A sheet-steel cable trough, 120 mm high, lies on a concrete floor beside a robot track and must be held there at six places, which makes 600 holders a year. At each place the trough's outer wall has two 6.6 mm holes, 60 mm apart and 60 mm above the floor, and its bottom lip, which turns outward, is notched over 104 mm; a top lip overhangs by 12 mm at 118 mm height. The floor takes an M10 anchor 48 mm out from the wall, the cable chain tugs along the trough with up to about 200 N in all, and coolant may lie on the floor.

The job is to join a vertical wall to a floor anchor, so a plain angle does it. It is laser-cut from 4 mm S235, folded once, tumbled to take the edges off and painted against the coolant.

It is 100 mm long, which fits the 104 mm notch with 2 mm at each end and lets the foot lie flat on the concrete beside the wall. The upright leg is 85 mm high: it covers the wall's holes at 60 mm and stays well under the top lip, so a spanner reaches the nuts. Two 6.6 mm holes match the wall's.

The foot reaches 75 mm out and has an 11 mm hole at 48 mm. That leaves room for the M10 nut beside the bend and 27 mm of plate beyond the anchor. Shared by six holders, the chain's pull is about 33 N each, so handling sets the thickness, not load.

The part in build123d (millimetres):

```python
"""Trough cleat."""

from build123d import *

CLEAT_T = 4
CLEAT_AT, CLEAT_L, CLEAT_H, CLEAT_FOOT, CLEAT_ANCHOR, TROUGH_SCREW_Z = 340, 100, 85, 75, 48, 60
CLEAT_SCREW_Y = (CLEAT_AT - 30, CLEAT_AT + 30)
CLEAR = {4: 4.5, 6: 6.6, 8: 9, 10: 11, 12: 13.5, 16: 17.5, 20: 22}
HANGING = (Align.CENTER, Align.CENTER, Align.MAX)


def bores(plane, points, d, depth):
    """Holes from a plane into the piece that is being built."""
    for point in points:
        with Locations(plane.location * Pos(*point)):
            Cylinder(d / 2, depth, align=HANGING, mode=Mode.SUBTRACT)


def folded(plane, line, t, length):
    """Sheet of thickness t, folded along its middle line with an inner radius of t."""
    with BuildPart() as sheet:
        with BuildSketch(plane) as section:
            with BuildLine():
                FilletPolyline(*line, radius=1.5 * t)
            trace(line_width=t)
        extrude(section.sketch, amount=length / 2, both=True)
    return sheet.part


def top(z):
    return Plane.XY.offset(z)


CLEAT_LINE = [(CLEAT_T / 2, CLEAT_H), (CLEAT_T / 2, CLEAT_T / 2), (CLEAT_FOOT, CLEAT_T / 2)]

with BuildPart() as cleat:
    add(folded(Plane.XZ, CLEAT_LINE, CLEAT_T, CLEAT_L))
    bores(top(CLEAT_T), [(CLEAT_ANCHOR, 0)], CLEAR[10], CLEAT_T)
    bores(Plane.YZ.offset(CLEAT_T), [(y - CLEAT_AT, TROUGH_SCREW_Z) for y in CLEAT_SCREW_Y], CLEAR[6], CLEAT_T)

result = cleat.part
```
